This is the inner end of a folding drone arm, six per aircraft, 6,000 a year. Put x along the arm from the socket's front face; mm throughout.

- Hinge: an 8 mm pin along z at x -16, y 28, in a slot 28 wide, with a 1 mm shim each side.
- Stop when open: the face of a round spigot, 54 outside, at x 16.5, mouth 45.
- A screwed collar, bore 50, pulls the root home with a shoulder at x 47, inside 45.4. An O-ring 46 x 2 at x 40 drags in it, where the bore has narrowed to 49.4.
- Arm tube: outside 40, starting at x 20, with 4 mm rivets at x 30, top and bottom.
- Leads 10 across pass through.

The rotor lifts 147 N at x 617. Two of the six arms hang down when folded. If dropped, they stop on a rubber pad at x -26, y 27.5 to 41.5, with about 41 N m. Outdoors, wet.

Knuckle, stop face and tube seat come in one PA6-GF30 moulding with a side core from each end. Only the pin's bore is drilled.

The barrel is 48.8 mm outside and steps to 45 mm for the collar's shoulder. Where the 45 mm neck begins, the thrust makes 147 x 0.570 = 84 N m. On 3,000 mm³ that is 28 MPa, even if the tube inside carried nothing. The tube is glued over 52 mm, and six beads keep it straight in the glue. A half cone on the end face enters the spigot's mouth and takes the shear.

The dropped arm sizes the tongue. Two flanges, about 4 mm thick and 24 mm deep beside the heel, run from the knuckle across the end wall: 2 x 4 x 24²/6 = 770 mm³, so 41 N m makes 53 MPa, half of what damp nylon bears. The leads pass between the flanges and through a 14.8 mm wide slot in the end wall.

CAD program (build123d, mm):

```python
"""Arm root."""

import math
from collections import namedtuple
from build123d import *

TUBE_D = 40
PIN_X, PIN_Y, PIN_D, KNUCKLE_D = -16, 28, 8, 17
SLOT_HALF = 14
SHIM_T = 1
HEEL = (-1.5, 38)
HEEL_L = 10
SPIGOT_L = 16.5
ROOT_D, ROOT_NECK_D, ROOT_STEP, ROOT_END, TUBE_START = 48.8, 45, 47, 72, 20
DRAG_RING, DRAG_RING_X, DRAG_GROOVE = (46, 2), 40, 2.7  # an O-ring that the collar squeezes by 15%
RIVET_HOLE = 4.1
RIVET_HEAD = 8.4
RIVET_SINK = 1.3
ROOT_RIVET_X = 30
ROOT_RIVET_Z = 24
WALL_DRAFT = 0.6
PITCH = {3: 0.5, 4: 0.7, 5: 0.8}
SIDES = (1, -1)
CUT = Mode.SUBTRACT
Bore = namedtuple("Bore", "at along d depth tapped", defaults=(0,))  # depth to the drill's point; tapped: thread depth


def tan(degrees):
    return math.tan(math.radians(degrees))


def polar(radius, degrees):
    return radius * math.cos(math.radians(degrees)), radius * math.sin(math.radians(degrees))


def rect(x0, x1, y0, y1):
    return [(x0, y0), (x1, y0), (x1, y1), (x0, y1)]


def grid(size, x=0, y=0):
    return rect(x - size[0] / 2, x + size[0] / 2, y - size[1] / 2, y + size[1] / 2)


def outline(points, r=0):
    """A sketch through the points, its corners rounded by r."""
    turning = sum(a[0] * b[1] - b[0] * a[1] for a, b in zip(points, [*points[1:], points[0]]))
    with BuildSketch() as sketch:
        Polygon(*(points if turning > 0 else points[::-1]), align=None)
        if r:
            fillet(sketch.vertices(), r)
    return sketch.sketch


def prism(points, z0, z1, draft=0, r=0, on=Plane.XY, mode=Mode.ADD):
    """Extrudes an outline from z0 to z1 above a plane; it narrows by the draft on the way."""
    sign = 1 if z1 > z0 else -1
    with BuildPart() as block:
        extrude(outline([(x, sign * y) for x, y in points]), abs(z1 - z0), taper=draft)
        if r:
            fillet(block.edges().filter_by(Plane.XY, reverse=True), r)
    solid = Plane(on.origin + on.z_dir * z0, on.x_dir, on.z_dir * sign) * block.part.solid()
    return solid if mode == Mode.PRIVATE else add(solid, mode=mode)


def posts(spots, d, z0, z1, draft=0, on=Plane.XY, mode=Mode.ADD):
    """Round bosses or holes from z0 to z1 above a plane; they narrow by the draft on the way."""
    h, along = abs(z1 - z0), on.z_dir * (1 if z1 > z0 else -1)
    feet = [Plane(on.from_local_coords((x, y, z0)), on.x_dir, along) for x, y in spots]
    return add([Solid.make_cone(d / 2, d / 2 - h * tan(draft), h, foot) if draft else Solid.make_cylinder(d / 2, h, foot)
                for foot in feet], mode=mode)


def turned(profile, on=Plane.XY, mode=Mode.ADD):
    """Revolves a profile of (radius, height) about a plane's normal."""
    with BuildPart() as round_body:
        revolve(Plane.XZ * outline(profile), Axis.Z)
    solid = on * round_body.part.solid()
    return solid if mode == Mode.PRIVATE else add(solid, mode=mode)


def drill(bores):
    """Drilled and tapped holes, with the drill's point."""
    tools = []
    for at, along, d, depth, tapped in bores:
        r = (d - PITCH[d] if tapped else d) / 2
        mouth = [(0, -0.5), (d / 2, -0.5), *([(d / 2, tapped), (r, tapped)] if tapped else [])]
        tools.append(turned([*mouth, (r, depth - 0.6 * r), (0, depth)], Plane(at, z_dir=along), Mode.PRIVATE))
    if tools:
        add(tools, mode=CUT)


ALONG = Plane.YZ  # a sketch in y, z; its normal runs along the arm
SPIGOT_BORE = 43
SPIGOT_CONE = 3
TONGUE_HALF, CHANNEL_Y = SLOT_HALF - SHIM_T - 0.25, 11.7
FLANGE_EDGE = [(-24, 27), (-23, 14), (-14, 4), (SPIGOT_L + 1, -13)]  # the tongue's flanges span the end wall and carry the heel's blow
ROOT_BORES = [Bore((PIN_X, PIN_Y, TONGUE_HALF), (0, 0, -1), PIN_D + 0.1, 32)]


def root_bores():
    """The cable's way and its channel in the tongue, and the tube's seat: its bond line opens from 0.05 toward the mouth."""
    r, channel = TUBE_D / 2, Plane(Pos(0, CHANNEL_Y, 0) * ALONG.location)
    return [prism(grid((27, 14.8)), SPIGOT_L, TUBE_START, 5, 6, ALONG, Mode.PRIVATE),
            prism(rect(-17.5, 20.4, -9.2, 9.2), PIN_X - 12, SPIGOT_L, 1.8, 1.5, ALONG, Mode.PRIVATE),
            turned([(0, SPIGOT_L), (7.2, SPIGOT_L), (5.6, TUBE_START), (0, TUBE_START)], channel, Mode.PRIVATE),
            turned([(0, TUBE_START), (r + 0.05, TUBE_START), (r + 0.55, ROOT_END - 0.6), (r + 1, ROOT_END), (0, ROOT_END)], ALONG, Mode.PRIVATE)]


drilled = True

r, neck, face = ROOT_D / 2, ROOT_NECK_D / 2, SPIGOT_L + 1
with BuildPart() as root:
    prism([*FLANGE_EDGE, (face, r), (HEEL[0], r), HEEL,
           (HEEL[0] - HEEL_L, HEEL[1]), (PIN_X, PIN_Y + KNUCKLE_D / 2 - 0.5)], 0, TONGUE_HALF, WALL_DRAFT)
    split(bisect_by=Plane((SPIGOT_L, 0, TONGUE_HALF), z_dir=(tan(WALL_DRAFT), 0, -1)))  # draft for the side core
    turned([(r - 0.5, 0), (r + 4, HEEL[0] + 0.5), (r + 4, face), (r - 0.5, face)], ALONG, CUT)  # the tongue passes inside the collar
    posts([(PIN_X, PIN_Y)], KNUCKLE_D, 0, TONGUE_HALF, WALL_DRAFT)
    posts([(PIN_X, PIN_Y)], PIN_D - 0.3, TONGUE_HALF, 0, WALL_DRAFT, mode=CUT)
    prism([(-9, 23.2), (-4.6, 23.2), (-4.6, 34.6), (-12, 34.6), (-9, 30.5)], TONGUE_HALF, 1.5, 1, 1, mode=CUT)
    mirror(about=Plane.XY)
    turned([(0, SPIGOT_L), (r, SPIGOT_L), (r, ROOT_STEP), (neck, ROOT_STEP), (neck, ROOT_END - 0.5), (neck - 0.5, ROOT_END), (0, ROOT_END)], ALONG)
    turned(rect(DRAG_RING[0] / 2, r + 1, DRAG_RING_X - DRAG_GROOVE / 2, DRAG_RING_X + DRAG_GROOVE / 2), ALONG, CUT)
    mouth, tip = SPIGOT_BORE / 2 + 0.9, SPIGOT_L - SPIGOT_CONE  # half a cone swings into the spigot and takes the shear
    cone = turned([(mouth - 3, SPIGOT_L), (mouth, SPIGOT_L), (mouth - 1, tip), (mouth - 2.7, tip)], ALONG, Mode.PRIVATE)
    add(cone.split(Plane((SPIGOT_L, 0, 0), z_dir=(tan(5), -1, 0))))
    add(root_bores(), mode=CUT)
    posts([polar(TUBE_D / 2 + 1.05, 60 * k) for k in range(6)], 2, TUBE_START + 2, ROOT_END - 3, on=ALONG)  # beads keep the tube straight in its glue
    for side in SIDES:
        turned([(0, TUBE_D / 2 - 1), (RIVET_HOLE / 2, TUBE_D / 2 - 1), (RIVET_HOLE / 2, ROOT_RIVET_Z - RIVET_SINK), (RIVET_HEAD / 2 + 0.05, ROOT_RIVET_Z),
                (RIVET_HEAD / 2 + 0.2, r + 1), (0, r + 1)], Plane((ROOT_RIVET_X, 0, 0), (1, 0, 0), (0, 0, side)), CUT)
    drill(ROOT_BORES if drilled else [])

result = root.part
```
